An arm has to reach round the end of a pipetting head and press an ejector knob in front of it. Right-hand side shown; the left is its mirror, and I'd like one part for both. x and y are from the middle of the nozzle row.

It hangs under a block at (129, 37) on M4 screws at y 30.5 and 43.5, with two 4 mm pins at y 23 and 51. The screws come from above and must end in the arm. The knob is 18 mm across at (126, -42).

The arm moves 56 mm up and down past the head, which ends at x 135 from y -30 to 16, and at x 136 between y -12 and 12. It passes through a notch bounded by x 120, x 152 and y 59. A cover lies ahead of y -52. Pressing takes 100 N, or 190 N at a stall. 400 a year.

The path round the head dictates a C shape: a root under the block, a narrow arm outside the head and a tongue over the knob. The arm runs from x 138 to 147, which clears the head by 2 to 3 mm and the notch by 5.

That leaves a section 9 mm wide, and I make it 9 thick. At a stall, 190 N acts 61 mm from the root. Over 121 mm³ that bends it with 95 MPa, and the sideways offset adds about 21 MPa of twist. Aluminium 6061-T6 takes that with room to spare.

The tongue is 18 mm deep, like the knob, and ends at y -51, short of the cover. The inner corners have R3.5, for the cutter and against cracking.

I mill it flat and anodise it. The M4 threads and the 4.07 mm pin holes go right through, so the same piece turns over for the left side.

CAD program (CadQuery, mm):

```python
"""Ear. Reaches round the end of the head to the ejector knob; turned over for the left side."""

import cadquery as cq

BLOCK_Y = (-20, 16)
CARRIER_T = 10
CARRIER_Y = BLOCK_Y[0] - CARRIER_T
EAR_T = 9
EAR_X = (118, 138, 147)
EAR_Y = (-51, 56)
EAR_GAP = 3  # before and behind the head
DROP_X, DROP_Y, DROP_SIZE, DROP_SCREWS, DROP_DOWELS = 129, 37, (10, 36), 6.5, 14  # the block above the ear: its middle, its size, and its screws and pins each way from the middle
DROP_PIN_HOLE = 4.07  # for two round pins; the ear can swivel 0.3 degrees
SIDES = (-1, 1)


(tip, inner, outer), (front, rear) = EAR_X, EAR_Y
root, near, far = DROP_X - DROP_SIZE[0] / 2 - 1, CARRIER_Y - EAR_GAP, BLOCK_Y[1] + EAR_GAP
edge = [(tip, front), (outer, front), (outer, rear), (root, rear), (root, far), (inner, far), (inner, near), (tip, near)]
inner_corners = cq.selectors.BoxSelector((inner - 1, near - 1, -1), (inner + 1, far + 1, 1))

ear = (
    cq.Workplane("XY")
    .polyline(edge)
    .close()
    .extrude(EAR_T / 2, both=True)
    .edges("|Z and <Y")
    .fillet(2)
    .edges("|Z and >Y")
    .fillet(3)
    .edges(inner_corners)
    .fillet(3.5)
    .faces(">Z")
    .workplane(origin=(DROP_X, DROP_Y, 0))
    .pushPoints([(0, s * DROP_SCREWS) for s in SIDES])
    .hole(4)
    .pushPoints([(0, s * DROP_DOWELS) for s in SIDES])
    .hole(DROP_PIN_HOLE)
)

result = ear
```
